- An idler that turns a pool robot's rubber track by about 100° beside the drive pulley, and keeps the track's teeth in that pulley.
- Datum: the wheel's axis, and the bearing's face toward the robot; positive is outward.
- Bearing: 17 × 30 × 7 mm, from 0 to 7 mm. It is fitted into the wheel first, then pressed onto a fixed post by its inner ring.
- A fixed 21 mm boss bears on the inner ring's outer face.
- Track: from −8.5 to 15.5 mm. It runs on the wheel with its lugs, which are 20 mm apart and about 14 mm wide at the tip.
- Lug tips on the pulley pass 23.7 mm from this axis. The teeth are 2.6 mm high.
- A toothed wheel that drives a brush meshes with the track where it runs on this wheel, and leaves 23.2 mm between this axis and the lug tips.
- Fixed walls at −13.5 and 18.5 mm.
- Load: about 180 N in service, 320 N at motor stall; 50 rpm.
- Flooded with chlorinated, gritty water.
- 80,000 a year.

The brush wheel and the pulley set the diameter. A 46 mm wheel leaves the track 23.2 − 23 = 0.2 mm of play at the brush wheel, and 23.7 − 23 = 0.7 mm to the lugs that pass on the pulley, so a 2.6 mm tooth cannot climb out of either. The rim is 22 mm wide, which supports the lugs' whole tips and stays inside the track's edges.

Acetal slides well, takes up little water and springs enough for a snap fit. Moulding it with walls of about 2.5 mm avoids the sink marks of a solid wheel: a rim and a bearing sleeve are joined by one 2.4 mm web, where the mould parts.

The bearing's seat is 0.08 mm under its 30 mm. The web stops the outer ring on one side, and a bead 0.35 mm high snaps behind it on the other, so wheel and bearing go onto the post as one unit. The web's bore is 26.4 mm, well clear of the fixed 21 mm boss.

CAD program (CadQuery, mm):

```python
"""Guide wheel. A bead in its mouth snaps behind the bearing's outer ring.
Z points outward from the robot's middle plane, so the brief's datum lies at z = GUIDE_BEARING_Y."""

import cadquery as cq

GUIDE_R = 23
TRACK_Y = (158, 182)
BEARING_D = 30
BEARING_W = 7
GUIDE_BEARING_Y = 166.5
PRESS = 0.08

start, end, seat, web = TRACK_Y[0] + 1, TRACK_Y[1] - 1, (BEARING_D - PRESS) / 2, GUIDE_BEARING_Y + BEARING_W
profile = [
    (13.2, web), (seat, web), (seat, GUIDE_BEARING_Y), (seat - 0.35, GUIDE_BEARING_Y - 0.4), (seat - 0.35, GUIDE_BEARING_Y - 0.7),
    (seat + 0.4, GUIDE_BEARING_Y - 2), (seat + 2.4, GUIDE_BEARING_Y - 2), (seat + 2.5, web), (GUIDE_R - 2.6, web), (GUIDE_R - 2.4, start), (GUIDE_R - 0.15, start),
    (GUIDE_R, web), (GUIDE_R - 0.1, end), (GUIDE_R - 2.4, end), (GUIDE_R - 2.5, web + 2.4), (13.3, web + 2.4),
]

result = cq.Workplane("XZ").polyline(profile).close().revolve(360, (0, 0, 0), (0, 1, 0))
```
